- Right-hand side of the holder that keeps a robot arm's suction tool upright.
- Datum: the wrist axis, y forward, z up.
- Wrist bearing: flanged, 6 × 10 × 2.5 mm, flange 0.5 mm thick on the outside. It must fix the holder sideways.
- Tool block, against the inner face: M3 threaded holes at y 16 and 25, both at z −10.
- Levelling rod, on the inner side: pin with M4 end at y 20, z 39, with a 2 mm nut outside.
- Sideways room: the rod's face is 0.5 mm from the plate's inner face. The forearm is 5.5 mm from that inner face.
- Loads: 500 g hanging 36 mm ahead of the wrist, 0.2 N m in all; the rod pulls about 9 N.
- Dry rooms; yearly need 300.

All four points lie in one plane, so this is a flat plate. I laser-cut it from 3 mm 6061-T6. That leaves 2.5 mm to the forearm, enough for the 0.5 mm flange; the nut and the pin's end stay clear of the forearm's edge.

The bearing seat is reamed to 9.99 mm, a light press fit, with its lead-in on the outside. The flange stops against the outer face, and the press fit holds the holder sideways. The outline wraps the points directly: 9 mm radius at the wrist, which leaves 4 mm round the seat, and 5 mm at the others.

The rod's hole is tapped M4, with the nut as backing for only 3 mm of thread. The two block holes are 3.4 mm clearance for M3. Being 9 mm apart, they take the payload's moment: at most 200 N mm / 9 mm = 22 N each, which the screws' clamping holds by friction.

The model, in build123d:

```python
"""Carrier plate. The right plate: its bearing is pressed in and locates the carrier.
Drawn flat on the wrist axis: x is forward (the brief's y), y is up (its z), and z runs outward from the inner face."""

import math
from build123d import *

EAR = (20, 39)  # levelling rod's pin, ahead of and above the wrist
LEAD = 0.3  # lead-in chamfers
PRESS = 0.01  # off the diameter of the bearing's seat (N7)
THIN = 3
CLEAR = {3: 3.4, 4: 4.5, 6: 6.6}
MF106 = (6, 10, 2.5, 11.2, 0.5, 7.4)
TIP_R = 5
PIVOT_R = 9
BLOCK_T = 8
BLOCK_Z = -14
BLOCK_SCREWS = (16, 25)


def outline(*corners):
    """A face wrapped anticlockwise round circles (x, y, r); r = 0 is a sharp corner, r < 0 a hollow."""
    rim = lambda c, a: Vector(c[0] + c[2] * math.cos(a), c[1] + c[2] * math.sin(a))
    spans = list(zip(corners, corners[1:] + corners[:1]))
    normals = [math.atan2(b[1] - a[1], b[0] - a[0]) - math.acos((a[2] - b[2]) / math.dist(a[:2], b[:2])) for a, b in spans]
    edges = []
    for k, (a, b) in enumerate(spans):
        if a[2]:
            sweep = (normals[k] - normals[k - 1]) % math.tau - math.tau * (a[2] < 0)
            edges.append(Edge.make_three_point_arc(*(rim(a, normals[k - 1] + f * sweep) for f in (0, 0.5, 1))))
        edges.append(Edge.make_line(rim(a, normals[k]), rim(b, normals[k])))
    return Face(Wire(edges))


def seat(d, depth=None):
    """A reamed or bored hole with its lead-in, at the current locations."""
    CounterSinkHole(d / 2, d / 2 + LEAD, depth, counter_sink_angle=90)


BLOCK_HOLES = [(y, BLOCK_Z + BLOCK_T / 2) for y in BLOCK_SCREWS]

with BuildPart() as plate:
    extrude(outline((0, 0, PIVOT_R), *[(*p, TIP_R) for p in (*BLOCK_HOLES, EAR)]), THIN)
    with Locations((0, 0, THIN)):
        seat(MF106[1] - PRESS)
    with Locations(*BLOCK_HOLES):
        Hole(CLEAR[3] / 2)
    with Locations(EAR):
        Hole(4 / 2)

result = plate.part
```
